Close the back of a drill chuck so that fingers and chips stay out but dust gets away. The cover stays still on the body while the sleeve turns next to it, and it shows the user which way the sleeve opens.

Zero is the body's rear face, which must stay free to seat on the spindle. The body's tail is 16 mm across to 2, then 16.5 mm with 52 fine serrations to 5.5, a 15.7 mm groove to 7, and a 17.5 mm shoulder at 7. Rolling the serrations raises their crests another 0.15 mm.

Three jaws, 120 degrees apart, come back to station 3.7 when open and reach 16.6 mm radius. Dust collects behind them. The chuck turns at up to 2,000 rpm.

The sleeve's mouth is at 6.5, 38.5 mm inside and 40.5 outside. Turning it anticlockwise, seen from the nose, opens the chuck. No tools for fitting beyond a press; 100,000 a year.

The cover carries almost no load, so it is a PA6 moulding, coloured red in the material to save painting. The floor is 1.8 mm thick and ends at station 3.4, just behind the open jaws.

The hub has a 16.4 mm bore, 0.1 mm under the serrated 16.5 mm. Damp nylon can swell by that much, but the crests, which rolling raises another 0.15 mm, bite in and stop it turning. A small bead at its end snaps into the groove and stops it working off. The bead stands only 0.25 mm proud a side, so it can be pulled off the mould's core.

Three curved slots, 8 by 1.7 mm, sit behind the jaws, which push dust out through them as they open. The slots are narrow enough to keep fingers out. The rim is 40.8 mm across, level with the sleeve. A 37.6 mm lip reaches into the sleeve with 0.45 mm all round, which leaves room for nylon to swell in damp. The arrow, sunk 0.3 mm in the rim, needs one slide in the mould.

The model, in CadQuery:

```python
"""Rear cover. Its z runs towards the nose from its own rear face, which lies COVER_Z ahead of the body's."""

from math import cos, radians, sin, tan
import cadquery as cq

EDGE = 0.3  # chamfers
LEAD_IN = 0.15
WALL, DRAFT, ROOT_R = 1.8, 0.5, 0.5  # of mouldings
COVER_D, COVER_Z, COVER_H = 40.8, 1.6, 4.4
COVER_EDGE, COVER_MOUTH = 0.6, 18.2
VENT_CIRCLE, VENT_W, VENT_ARC, VENT_R = 30.4, 1.7, 30, 0.7
ARROW = [(1.6, 1), (-2.5, 1), (-2.5, 1.6), (-4.9, 0)]  # half of it: round the rim, across the rim
ARROW_AT, ARROW_DEPTH = 2.4, 0.3
COVER_BORE, LIP_D, LIP_H = 36, 37.6, 1.8  # the lip enters the sleeve, with room to swell
HUB_D, HUB_Z, HUB_FIT = 20, 7, 0.1  # pressed on the serrations
BEAD_D = 15.9
GROOVE_W = 1.5
JAWS = "ABC"
FACET_ANGLE = 360 / len(JAWS)
SERRATED_D = 16.5

bore, hub, lip, lean = (SERRATED_D - HUB_FIT) / 2, HUB_Z - COVER_Z, COVER_H + LIP_H, COVER_H * tan(radians(2 * DRAFT))
roots = [(COVER_BORE / 2, WALL), (HUB_D / 2, WALL)]
bead = [(bore + LEAD_IN, hub), (BEAD_D / 2, hub - GROOVE_W / 2), (BEAD_D / 2, hub - GROOVE_W + EDGE), (bore, hub - GROOVE_W)]
profile = [(COVER_MOUTH / 2, 0), (COVER_D / 2 - lean, 0), (COVER_D / 2, COVER_H), (LIP_D / 2, COVER_H), (LIP_D / 2 - lean, lip),
           (COVER_BORE / 2 + lean, lip), *roots, (HUB_D / 2 - lean, hub), *bead, (bore, COVER_MOUTH / 2 - bore)]
section = (
    cq.Sketch()
    .polygon([*profile, profile[0]])
    .vertices(cq.selectors.NearestToPointSelector((COVER_D / 2, 0, 0)))
    .chamfer(COVER_EDGE)
    .reset()
    .vertices(cq.selectors.BoxSelector((HUB_D / 2 - 0.1, WALL - 0.1, -1), (COVER_BORE / 2 + 0.1, WALL + 0.1, 1)))
    .fillet(ROOT_R)
    .reset()
)
cover = cq.Workplane("XZ").placeSketch(section).revolve(360, (0, 0, 0), (0, 1, 0))

# a dust slot behind each jaw
inner, outer = (VENT_CIRCLE - VENT_W) / 2, (VENT_CIRCLE + VENT_W) / 2
c, s = cos(radians(VENT_ARC / 2)), sin(radians(VENT_ARC / 2))
vent = (
    cq.Workplane("XY")
    .moveTo(outer * c, -outer * s)
    .threePointArc((outer, 0), (outer * c, outer * s))
    .lineTo(inner * c, inner * s)
    .threePointArc((inner, 0), (inner * c, -inner * s))
    .close()
    .extrude(WALL)
    .edges("|Z")
    .fillet(VENT_R)
)
for k in range(len(JAWS)):
    cover = cover.cut(vent.rotate((0, 0, 0), (0, 0, 1), k * FACET_ANGLE))

# the arrow, sunk in the rim
arrow = (
    cq.Workplane("YZ", origin=(0, 0, ARROW_AT))
    .polyline([*ARROW, *[(u, -v) for u, v in ARROW[-2::-1]]])
    .close()
    .extrude(-COVER_D)
    .cut(cq.Workplane("XY").circle(COVER_D / 2 - ARROW_DEPTH).extrude(COVER_H))
)

result = cover.cut(arrow)
```
